- Passes the push of three setting bolts evenly into a pair of nested disc springs, and centres them.
- Top: the tips of 7.94 mm bolts on a 114.3 mm circle, 120 degrees apart, at any angle to the plate. Together they press with 26.6 kN and turn as they are tightened; the plate must not turn with them.
- Bottom: the upper spring's inner rim, bore 114 mm, closing by 0.9 mm in use. Each spring takes up 3.1 mm of height at the bore.
- Sometimes one spring is fitted alone. At full squeeze its seat is then 5.6 mm above the next plate.
- Middle: slides 3.2 mm on a threaded barrel, 95.25 mm across, with two flats 82.55 mm apart.
- Runs dry, in dust. Quantity: 3,000 a year.

Three bolts bend a ring that the springs support all round: about 95 N m at each bolt, or some 700 MPa in the section. That rules out plain carbon steel. I use 42CrMo4, turned and milled, then quenched and tempered.

The spigot is 5 mm long. It reaches 1.9 mm into the second spring, yet clears the next plate by 0.6 mm when one spring is used. It also deepens the section to 10 mm where the ring bends. Its 112.4 mm diameter leaves room for the bore to close.

An unbroken groove, 9.5 mm wide and 1 mm deep, takes the bolt tips at any angle, almost directly over the spring's rim. Outside the seat the underside slopes by only 3 degrees, less than the spring does.

Flats in the hole stop rotation. They are 83.05 mm apart, loose enough to slide after heat treatment.

The model, in build123d:

```python
"""Pilot plate. Its top is z = 0. The spigot centres the springs; the bolt tips bear right over their inner rim."""

from build123d import *

BODY_D = 7 * IN
EDGE = 0.5
BARREL_D = 3.75 * IN
FLATS = 3.25 * IN
SLIDE_D, SLIDE_W, SLIDE_R = BARREL_D + 0.65, 58, 4.5  # the hole; its flats overrun the barrel's
PILOT_FLATS = FLATS + 0.5
SPRING_BORE = 114
NUT_D = 5.25 * IN
PILOT_RIM = 5.5  # a turning tool dishes the underside by 3 degrees at most
SEAT_D, SEAT_T, SEAT_R = SPRING_BORE + 1, 5, 0.4
SPIGOT_D = SPRING_BORE - 1.6  # the springs' bore closes by 0.9 over their stroke
SPIGOT_L = 5  # it centres two springs, and clears the next plate over the whole stroke with one
PILOT_H = SEAT_T + SPIGOT_L
TRACK_W, TRACK_H = 9.5, 1  # the bolt tips stand in this unbroken groove at any angle to the plate
BOLT_CIRCLE = 4.5 * IN


def flatted_hole(flats, d=SLIDE_D):
    """It slides along the hub's barrel and is driven by the flats; its corners clear their edges."""
    with BuildSketch() as hole:
        Circle(d / 2)
        Rectangle(BODY_D, flats, mode=Mode.INTERSECT)
        RectangleRounded(SLIDE_W, flats, SLIDE_R)
    return hole.sketch


with BuildPart() as pilot:
    with BuildSketch(Plane.XZ) as section:
        Polygon((0, 0), (0, -PILOT_H), (SPIGOT_D / 2, -PILOT_H), (SPIGOT_D / 2, -SEAT_T), (SEAT_D / 2, -SEAT_T),
                (NUT_D / 2, -PILOT_RIM), (NUT_D / 2, 0), align=None)
        fillet(section.vertices().sort_by_distance((SPIGOT_D / 2, -SEAT_T))[0], SEAT_R)
    revolve()
    circles = pilot.edges().filter_by(GeomType.CIRCLE).sort_by(Axis.Z)
    chamfer([circles[0], circles[-1]], EDGE)
    extrude(flatted_hole(PILOT_FLATS), -PILOT_H, mode=Mode.SUBTRACT)
    with BuildSketch():
        Circle((BOLT_CIRCLE + TRACK_W) / 2)
        Circle((BOLT_CIRCLE - TRACK_W) / 2, mode=Mode.SUBTRACT)
    extrude(amount=-TRACK_H, mode=Mode.SUBTRACT)

result = pilot.part
```
